A toy's crankshaft drives the wheel that sets its pace through this gear. Distances along the shaft start at the shoulder that the gear seats against.

- Seat: knurled steel, 2.15 mm across and 3.2 mm long. The gear must not slip on it.
- Mate: an acetal pinion on a parallel axis 7.0 mm away, with 8 teeth, module 0.35, 20 degrees, shifted by +0.4 module and with a root radius of 1.05 mm. Its face runs from -0.3 to 1.8 mm. It must turn four times per turn of the crank.
- From 1.8 to 3.3 mm, that axis carries a toothed wheel of 4.2 mm radius. A frame plate stands at 3.7 mm.
- Torque: 8.4 N mm at most, at up to two turns a second.
- Humidity up to 80 %; the mesh must not bind.
- 50,000 a year.

Four turns to one on an 8-tooth pinion means 32 teeth at module 0.35. The load is light, 8.4 / 5.6 = 1.5 N at the teeth, so wear matters more than strength. I mould the gear in PA6, since it wears less against acetal than acetal on itself.

PA6 swells in damp air. The tips reach 5.86 mm, which leaves 7.0 - 1.05 - 5.86 = 0.09 mm to the pinion's roots, or 1.5 % of the gear's radius.

The toothed rim is 1.2 mm wide and lies wholly within the pinion's face. That alone would grip the shaft poorly, so a hub of 4.4 mm diameter adds 2.0 mm of length. It clears the neighbouring toothed wheel by 0.6 mm and tapers by 1 degree to leave the mould. The bore is 2.10 mm, 0.05 mm tight on the knurl, with a countersink to start the press.

The part in CadQuery (millimetres):

```python
"""Crank gear. Pressed on up to the shaft's shoulder, which lies at z = 3.0 here; the hub points to +z."""

from math import acos, cos, degrees, pi, radians, sin, tan
import cadquery as cq

EDGE_BREAK = 0.3
WHEEL_MODULE = 0.35
PRESSURE = 20.0
SHIFT = 0.4
BACKLASH = 0.08
DEDENDUM = 1.25
WHEEL_ADDENDUM, ROOT_R = 1.15, 0.12  # contact ratio 1.2 with the pivots pushed apart
WHEEL_TEETH = 32
PRESS = 0.05
CRANK_SEAT_D = 2.15
WHEEL_X = 3.0
WHEEL_W = 1.2
WHEEL_HUB_D = 4.4
WHEEL_HUB_L = 2.0


def polar(r, angle):
    return r * cos(radians(angle)), r * sin(radians(angle))


def tip_radius(module, teeth):
    return module * (teeth / 2 + WHEEL_ADDENDUM - SHIFT)


def gear(module, teeth, width):
    """Involute spur gear with a tooth on +x; wheels have round roots, and all the backlash."""
    pitch, tip = module * teeth / 2, tip_radius(module, teeth)
    base, root = pitch * cos(radians(PRESSURE)), pitch - module * (SHIFT + DEDENDUM)

    def half(r):
        angle = acos(base / max(r, base))
        thick = (module * (pi / 2 - 2 * SHIFT * tan(radians(PRESSURE))) - BACKLASH) / (2 * pitch)
        return degrees(thick + tan(radians(PRESSURE)) - radians(PRESSURE) - tan(angle) + angle)

    low = max(base, root + ROOT_R)
    mid = (low + tip) / 2
    step = 360 / teeth
    profile = cq.Workplane("XY", origin=(0, 0, WHEEL_X)).moveTo(*polar(low, -half(low)))
    for k in range(teeth):
        at = 360 * k / teeth
        profile = (
            profile
            .threePointArc(polar(mid, at - half(mid)), polar(tip, at - half(tip)))
            .lineTo(*polar(tip, at + half(tip)))
            .threePointArc(polar(mid, at + half(mid)), polar(low, at + half(low)))
            .threePointArc(polar(root, at + step / 2), polar(low, at + step - half(low)))
        )
    return profile.close().extrude(width)


result = (
    gear(WHEEL_MODULE, WHEEL_TEETH, WHEEL_W)
    .faces(">Z").workplane()
    .circle(WHEEL_HUB_D / 2)
    .extrude(WHEEL_HUB_L, taper=1)
    .faces("<Z").workplane()
    .cskHole(CRANK_SEAT_D - PRESS, CRANK_SEAT_D - PRESS + 2 * EDGE_BREAK, 90)
)
```
